A worm gearmotor of 4.2 kg turns the crank of a pop-up target lifter, and this piece holds it upright on a steel base plate. With the crank's axis as datum, the base is 85 mm below. The gearbox has a 60 mm spigot and four M6 threads on a 75 mm circle at 45°; its case reaches 48 mm to each side and 76 mm down. Two M8 x 1 proximity sensors must look at the passing crank from 60 mm either side of the axis, on a line tilted 5°. The crank runs 14 mm in front of the gearbox's face. Its link pulls with up to 1,160 N at mid stroke, 44.5 mm in front of that face. It works outdoors, under a cover that is open on one side. 200 a year.

A flat upright plate is the shortest path from gearbox to base. I take 6 mm S235, which leaves 8 mm between the plate and the crank. The link's pull acts 41.5 mm in front of the plate's middle and twists it with 48 N m; over its 152 mm width that is 26 MPa. When the crank stands upright, the pull acts 135 mm above the base and bends the plate in its own plane with 157 N m, which is only about 7 MPa.

The width comes from the sensors. They have to stand outside the gearbox's case, and 152 mm leaves 12 mm of metal beyond their threads. Six millimetres also give the M8 x 1 threads six turns, so the sensors screw straight in and are set by a nut.

The laser cuts the outline, a 60.4 mm bore that centres the gearbox, and four 6.6 mm screw holes. The plate rises 42 mm above the axis, with its upper corners rounded to 25 mm, and is welded to the base along its foot.

The model, in CadQuery:

```python
"""Motor bracket, drawn flat: y is up and +z faces the crank.

The origin is on the crank's axis, in the middle of the plate's thickness.
"""

import math
import cadquery as cq

SIDES = (1, -1)  # right, left, seen from the crank
CLEAR = {3: 3.4, 4: 4.5, 5: 5.5, 6: 6.6, 8: 9, 10: 11, 12: 13.5}  # ISO 273 medium
CUT_PLAY = 0.4  # of a laser-cut bore on its pilot
FOAM_SQUEEZED = 4
DECK_Z = 355
BASE_T = 5
BASE_GAP = FOAM_SQUEEZED
BASE_Z = DECK_Z + BASE_GAP + BASE_T
PIVOT_X = 174
PIVOT_Z = 387
SWING = 90
THROW = 50
LINK_L = 140
LINK_TILT = 5


def tilted(angle):
    """The x direction, turned about the y axis."""
    a = math.radians(angle)
    return cq.Vector(math.cos(a), 0, -math.sin(a))


ROCKER_R = THROW / math.sin(math.radians(SWING / 2))
ROCKER_AT = cq.Vector(PIVOT_X, 0, PIVOT_Z) + tilted(LINK_TILT - 90 - SWING / 2) * ROCKER_R
STROKE = tilted(LINK_TILT)
CRANK_AT = ROCKER_AT - STROKE * (LINK_L - THROW)
BRACKET_T = 6
BRACKET_X = 76
BRACKET_RISE = 42
WORM_SPIGOT_D = 60
WORM_PCD = 75
PROBE_R = 60

PROBES = [(s * PROBE_R * STROKE.x, s * PROBE_R * STROKE.z) for s in SIDES]

foot = BASE_Z - CRANK_AT.z
bracket = (
    cq.Workplane("XY")
    .moveTo(0, (foot + BRACKET_RISE) / 2)
    .rect(2 * BRACKET_X, BRACKET_RISE - foot)
    .extrude(BRACKET_T / 2, both=True)
    .edges("|Z")
    .edges(">Y")
    .fillet(25)
    .faces(">Z")
    .workplane(origin=(0, 0, 0))
    .hole(WORM_SPIGOT_D + CUT_PLAY)
    .polarArray(WORM_PCD / 2, 45, 360, 4)
    .hole(CLEAR[6])
    .pushPoints(PROBES)
    .hole(8)  # M8 x 1 for the sensors
)

result = bracket
```
